A robot's goods door hangs on two swinging arms pinned to one upright 8 mm shaft. This part holds the shaft to the body's side frame.

- Datum: the shaft's axis, at the lower arm's underside. The frame's flat inner face is parallel to the axis, 27 mm away, and is free from 21 mm ahead of the axis to 42 mm behind it, where the arms' rubber stops stand.
- Each arm is 9.53 mm thick; the upper one's underside is at 227 mm. A coupling begins 12 mm above that arm's upper face.
- The shaft runs in two flanged bushes of 10 mm outside diameter, with flanges 1 mm thick.
- The arms swing 100 degrees, from pointing into the body to pointing straight back. Keep that quadrant free at their levels.
- Two M5 switches look down on the upper arm: one 24.3 mm inward and 9.3 mm ahead of the axis, the other 5 mm toward the frame and 25.5 mm behind it.
- Load: the 1.2 kg door plus 50 N pressed down on its far edge, 330 mm out.
- 400 a year.

Both bushes must stay in line, which speaks for a single piece. I bend a C from 3.04 mm 5052-H32: a web on the frame and two lugs outside the arms. The lugs' inner faces are 239.4 mm apart, which leaves 0.9 mm of play over arms and bush flanges. Bending holds that gap only to about 0.5 mm either way, so with a gap for just 0.3 mm of play some brackets would pinch the arms by 0.2 mm. With this one the play comes out between 0.4 and 1.4 mm, and shim rings of 8 mm bore under the lower arm, 0.1 to 1.1 mm thick in all, take it down to 0.3 mm. On top of the upper arm they would not fit: the shaft's cross pin, just above the upper bush, leaves only 0.4 mm there. Bending is not accurate enough for the shaft, so the two 10 mm seats are reamed in line afterwards.

The load pulls at the arms with (50 × 0.33 + 12 × 0.19) / 0.227 = 83 N, in the plane of the lugs, where they are stiff. The 62 N downward rest on the lower lug. At 24 mm from the web they bend its 54 mm width with about 18 N/mm².

The lugs reach 63 mm from the frame, so the inner switch's hole keeps 9 mm of metal toward the lug's free end. Both switch holes are in the upper lug, fixed to the same piece as the shaft. Four 4.5 mm holes in the web take the screws, spread 187 mm in height against the door's pull.

The model, in OpenSCAD:

```openscad
// Hinge bracket. x runs inward from the outer face of the body's side wall, y backward, z up along the shaft; the brief's datum lies at (36, -156, 250).

$fn = 96;

SHEET = 3.04;
FRAME_IN = 6;  // the side frames' outer face, inside the side wall
HINGE = [36, -156];
DOOR_OPENS = 100;
ARM_T = 9.53;
ARM_Z = [250, 477];
LUG_Y = [-174, -120];
LUG_X = 72;
LUG_SCREWS = [for (y = [-167, -130], z = [275, 462]) [y, z]];
SHIMS = 0.6;  // rings under the lower arm: 0.1 to 1.1 in all, as the bends come out
LUG_Z = [ARM_Z[0] - 1 - SHIMS, ARM_Z[1] + ARM_T + 1.3];  // the lugs' inner faces
SENSOR_R = 26;
SENSOR_LEAD = 11;

FRAME_FACE = FRAME_IN + SHEET;
SENSORS = [for (a = [DOOR_OPENS + SENSOR_LEAD, -SENSOR_LEAD]) HINGE + SENSOR_R * [sin(a), cos(a)]];  // shut, open

low = LUG_Z[0] - SHEET;
high = LUG_Z[1] + SHEET;

// A rectangle between two opposite corners, with rounded corners.
module rounded(from, to, r) {
    offset(r = r) offset(delta = -r)
        translate(from) square(to - from);
}

// The section of bent sheet: bends have a radius of SHEET inside.
module section() {
    past = LUG_X + 4 * SHEET;  // keeps the rounding clear of the lugs' free ends
    intersection() {
        difference() {
            rounded([FRAME_FACE, low], [past, high], 2 * SHEET);
            rounded([FRAME_FACE + SHEET, LUG_Z[0]], [past + SHEET, LUG_Z[1]], SHEET);
        }
        translate([FRAME_FACE, low]) square([LUG_X - FRAME_FACE, high - low]);
    }
}

// A hole along z, reaching so far to both sides.
module bore(d, reach) {
    cylinder(d = d, h = 2 * reach, center = true);
}

difference() {
    translate([0, LUG_Y[1], 0]) rotate([90, 0, 0])
        linear_extrude(LUG_Y[1] - LUG_Y[0]) section();

    // the two bush seats, which are reamed
    translate(HINGE) bore(10, 800);

    for (p = SENSORS)
        translate([p[0], p[1], high]) bore(5, 5);

    for (p = LUG_SCREWS)
        translate([FRAME_FACE, p[0], p[1]]) rotate([0, 90, 0]) bore(4.5, 5);
}
```
